A table-mounted robot has an opening under its foot, through which a motor is fitted. This part closes it against dust and fingers. 800 are needed a year.

- The foot has a recess 166 × 104 mm with 12 mm corners, 4 mm deep. Its middle is the datum; x runs along the 166 mm.
- Inside the recess the opening is 140 × 60 mm on the datum, joined by an 88 mm bore centred at x = 30.
- Four M4 threaded holes lie at x = ±76, y = ±18.
- The foot stands flat on a table, so nothing may reach below it, screw heads included.
- It carries no load. The air is dry, at 5 to 40 °C.
- A technician takes it off to change the motor.

The depth of the recess sets the thickness. An M4 button head is 2.2 mm high, so a 1.52 mm sheet brings the stack to 3.72 mm and leaves 0.28 mm above the table. A 2 mm sheet would stand proud.

With no load to carry, plain DC01 steel is enough, laser cut and zinc plated. It needs no bends and no tool.

The outline is 165 × 103 mm with 12 mm corners, which leaves 0.5 mm all round in the recess. It overlaps the 140 × 60 mm opening by 12.5 mm at the ends and the 88 mm bore by at least 7.5 mm. The four holes are 4.5 mm, so the screws find their threads without forcing the plate against the recess.

The part in FreeCAD (millimetres):

```python
"""Bottom plate. Closes the foot"""

import FreeCAD as App
import Part
from FreeCAD import Vector

CLEAR = {3: 3.4, 4: 4.5, 5: 5.5, 6: 6.6}
HATCH_X = -30
HATCH_RECESS = (166, 104)
HATCH_SCREWS = [(HATCH_X + i * 76, j * 18) for i in (-1, 1) for j in (-1, 1)]
BOTTOM_PLATE_T, RECESS_R = 1.52, 12

length, width = HATCH_RECESS[0] - 1, HATCH_RECESS[1] - 1
plate = Part.makeBox(length, width, BOTTOM_PLATE_T, Vector(-length / 2, -width / 2, 0))
corners = [e for e in plate.Edges if e.BoundBox.ZLength > BOTTOM_PLATE_T / 2]
plate = plate.makeFillet(RECESS_R, corners)

holes = [
    Part.makeCylinder(CLEAR[4] / 2, BOTTOM_PLATE_T + 2, Vector(x - HATCH_X, y, -1))
    for x, y in HATCH_SCREWS
]
plate = plate.cut(holes)

result = plate
Part.show(result)
```
